A spraying drone's two-bladed propellers fold for transport. This is the blade for rotors that turn anticlockwise seen from above; 1,600 are needed a year.

- Hinge: a fixed upright bush, 16 mm across, 33 mm from the rotor's axis. The blade turns on it by hand and is thrown out by rotation.
- Above and below the blade's root lie nylon washers of 24 mm, 12 mm apart. A wave spring under the lower one takes up 0.5 mm either way.
- The next rotor's axis is 914 mm away, with an equal propeller. Tips must never meet.
- Hover: 84 N from two blades at about 2,900 rpm, for 3.5 N m.
- Peak: 155 N at 3,900 rpm, for 6.5 N m.
- Both blades of a propeller must match in weight and balance.
- Outdoors, in spray, sun and dust.

At 3,900 rpm the blade pulls outward with about 3 kN, far more than its lift, so the root is designed first. The eye is solid, 26.5 mm across and 12 mm thick, with a 16.2 mm hole for the bush. Across the hole some 121 mm² remains, which gives about 25 MPa. The neck is wide and flat, 6 mm thick.

The blade reaches 395 mm from its pin, so the tip runs 428 mm from the rotor's axis and clears the next propeller by 57 mm. It is widest, 71 mm, at 110 mm from the pin. The pitch angle falls from 17° near the root to 6° at the tip, and the thickness to 1.8 mm.

Moulding suits this twisted shape and the number. Carbon-filled nylon gives stiffness at low mass. The eye has 1.5° of draft, and the blade's edges end in a small land instead of a knife edge. Blades are weighed and paired to 0.1 g, and balanced against each other to 10 g mm, since equal weight alone doesn't put the centres of mass at equal distances.

The model, in build123d:

```python
"""Propeller blade CCW. Eye and neck are solid: they carry 3 kN at 3,900 rpm. Blades are weighed and paired to 0.1 g and 10 g mm."""

from math import radians, tan
from build123d import *

ROOT_H, ROOT_D, ROOT_BACK = 12, 26.5, 1  # the eye is thickest where the bush bears on it
BUSH_D = 16
BLADE = [(1, 12.6, -12.6, 0, 5.8), (22, 16, -18, 2, 6), (45, 19, -24, 13, 6), (75, 25, -36, 17, 5.6), (110, 29, -42, 15.5, 5), (160, 28, -40, 12.5, 4.3),
         (230, 24, -34, 9.5, 3.6), (300, 19, -28, 7.5, 3), (355, 13, -22, 6.5, 2.5), (380, 6, -19, 6, 2.1), (395, -6, -16, 6, 1.8)]  # 34 x 11 inch
BLADE_EDGE, CAMBER, CAMBERED, NECK_FULLNESS = 1.2, 0.035, 6, 0.4  # the full camber from this pitch angle on; before it lies the flat neck


def along_x(x=0, y=0, z=0):
    return Plane((x, y, z), x_dir=(0, 1, 0), z_dir=(1, 0, 0))


def boss(d, start, end, spots=((0, 0),), on=Plane.XY, mode=Mode.ADD):
    """Cylinders from start to end along the plane's normal."""
    with Locations(*[on.location * Pos(x, y, (start + end) / 2) for x, y in spots]):
        Cylinder(d / 2, abs(end - start), mode=mode)


def bore(d, start, end, spots=((0, 0),), on=Plane.XY):
    boss(d, start, end, spots, on, Mode.SUBTRACT)


def turned(profile, axis=Axis.Z, mode=Mode.ADD):
    """Revolves a closed list of (diameter, length) about X or Z."""
    with BuildSketch(Plane.XZ, mode=Mode.PRIVATE) as half:
        points = [(d / 2, at) if axis == Axis.Z else (at, d / 2) for d, at in profile]
        Polygon(*points, align=None)
    revolve(half.sketch, axis, mode=mode)


def blade_section(x, lead, trail, pitch, thick):
    """A cambered section, sheared to its pitch; it ends in a small land at each edge."""
    arch = CAMBER * (lead - trail) * min(pitch / CAMBERED, 1)
    shape = [(0, 0), (0.04, 0.45), (0.14, 0.82), (0.33, 1), (0.58, 0.82), (0.8, 0.45), (1, 0)]  # chord from the leading edge, share of the thickness
    if pitch < CAMBERED:
        shape = [(u, full ** NECK_FULLNESS) for u, full in shape]
    with BuildSketch(along_x(x), mode=Mode.PRIVATE) as section:
        with BuildLine():
            top, under = ([(y := lead + (trail - lead) * u, y * tan(radians(pitch)) + 4 * arch * u * (1 - u) + side * (BLADE_EDGE + (thick - BLADE_EDGE) * full) / 2)
                           for u, full in shape] for side in (1, -1))
            Spline(top)
            Line(top[-1], under[-1])
            Spline(under[::-1])
            Line(under[0], top[0])
        make_face()
    return section.sketch


lean = ROOT_H * tan(radians(1.5))
with BuildPart() as eye:
    turned([(0, -ROOT_H / 2), (ROOT_D - lean, -ROOT_H / 2), (ROOT_D, 0), (ROOT_D - lean, ROOT_H / 2), (0, ROOT_H / 2)])
with BuildPart() as blade:
    loft([blade_section(*row) for row in BLADE])
    with Locations((-ROOT_BACK, 0)):
        add(eye.part)
    bore(BUSH_D + 0.2, -ROOT_H, ROOT_H)

result = blade.part
```
